- The face at the end of a palletizing robot to which customers bolt their grippers. It hangs under a reducer and turns with it about a vertical axis.
- Gripper side, to ISO 9409-1-125-6-M10: recess 80 H7, six M10 threads on a 125 mm circle, one 10 H7 pin hole on that circle midway between two threads.
- Reducer side, 35 mm above the gripper face: flat output 130 mm across, centring bore 60 mm and 6 deep, twelve M10 threads on a 104 mm circle. These are turned 15° from the gripper's threads.
- Zero setting: the fixed housing over the reducer has a reamed 6 mm gauge hole at the front, 93 mm above the gripper face and 95 mm from the axis. At zero a like hole in the flange stands straight below it, midway between two gripper threads.
- Load: 1,800 N downward, and 1,900 N m peak about the axis.
- Grippers are changed often, in a plant with solvent vapour.
- Yearly need: 60.

Both bolt patterns are given and lie close together, so the main task is to fit twelve screw heads between six gripper threads. Heads sunk in 17.5 mm counterbores leave about 4.5 mm of metal to the nearest thread and 3 mm to the recess. That, and threads that are used again and again, call for 42CrMo4. The piece is turned, drilled and blackened.

The counterbores are 12 mm deep, which leaves 23 mm under the heads. With 45 kN in each screw, friction holds 12 × 45 × 0.15 × 0.052 = 4.2 kN m, about twice the peak torque, so no pins are needed toward the reducer.

A spigot of 59.96 mm, 5 high, centres the flange in the reducer's bore and stops 1 mm short of its floor. The recess is 8 mm deep. The body is 172 mm across, with a rim of 184 at the gripper face. The standard has 160 there, so grippers must centre in the recess. A reamed 6 mm hole in the edge takes a gauge for setting the axis to zero.

The model, in OpenSCAD:

```openscad
// Tool flange.

$fn = 96;

FLANGE_DOWN = 200;
POINT = 0.3;  // height of a 118 degree drill point, in diameters
LEAD = 1;  // lead-in chamfer
SLIP = 0.04;
GAUGE = [6, 9];  // diameter and depth; a bridge gauge enters this hole and the one in the fixed housing above, where the encoder is set to zero
PITCH = 1.5;  // M10
CLEAR = 11;  // M10
ROLL_OUT_CIRCLE = 104;
ROLL_OUT_COUNT = 12;
ROLL_Z = -165;
TOOL_RIM = [184, 7];
TOOL_BODY = 172;
TOOL_SPIGOT = [60, 5];
TOOL_CIRCLE = 125;  // ISO 9409-1-125-6-M10
TOOL_RECESS = [80, 8];
TOOL_THICK = FLANGE_DOWN + ROLL_Z;
HEAD = [17.5, 12];  // diameter and depth
eps = 0.1;

module ring(circle, count, start = 0) {
    for (k = [0 : count - 1])
        rotate(start + 360 * k / count)
            translate([circle / 2, 0, 0])
                children();
}

module output_ring() {
    ring(ROLL_OUT_CIRCLE, ROLL_OUT_COUNT, 180 / ROLL_OUT_COUNT)
        children();
}

// A reamed hole that goes up from z = 0, with a lead-in chamfer and a drill point.
module ream(d, depth) {
    r = d / 2;
    rotate_extrude()
        polygon([
            [0, -LEAD], [r + LEAD, -LEAD], [r + LEAD, 0], [r, LEAD],
            [r, depth], [0, depth + POINT * d]
        ]);
}

module flange_body() {
    recess = TOOL_RECESS[0] / 2;
    rim = TOOL_RIM[0] / 2;
    body = TOOL_BODY / 2;
    spigot = (TOOL_SPIGOT[0] - SLIP) / 2;
    top = TOOL_THICK + TOOL_SPIGOT[1];
    rotate_extrude($fn = 360)
        polygon([
            [0, TOOL_RECESS[1]], [recess, TOOL_RECESS[1]],
            [recess, LEAD], [recess + LEAD, 0],
            [rim - LEAD, 0], [rim, LEAD],
            [rim, TOOL_RIM[1] - LEAD], [body, TOOL_RIM[1] + 2],
            [body, TOOL_THICK - LEAD], [body - LEAD, TOOL_THICK],
            [spigot, TOOL_THICK], [spigot, top - LEAD],
            [spigot - LEAD, top], [0, top]
        ]);
}

difference() {
    flange_body();

    // heads
    output_ring()
        translate([0, 0, -eps])
            cylinder(d = HEAD[0], h = HEAD[1] + eps);

    // screws
    output_ring()
        translate([0, 0, HEAD[1] - LEAD])
            cylinder(d = CLEAR, h = TOOL_THICK - HEAD[1] + 2 * LEAD);

    // tool cores
    ring(TOOL_CIRCLE, 6)
        translate([0, 0, -eps])
            cylinder(d = 10 - PITCH, h = TOOL_THICK + 2 * eps);

    // tool
    ring(TOOL_CIRCLE, 6)
        translate([0, 0, -2 * eps])
            cylinder(d = 10, h = 18 + 2 * eps);

    // dowel
    ring(TOOL_CIRCLE, 1, -30)
        ream(10, 14);

    // gauge
    translate([0, -TOOL_BODY / 2, TOOL_THICK - 12])
        rotate([-90, 0, 0])
            ream(GAUGE[0], GAUGE[1]);
}
```
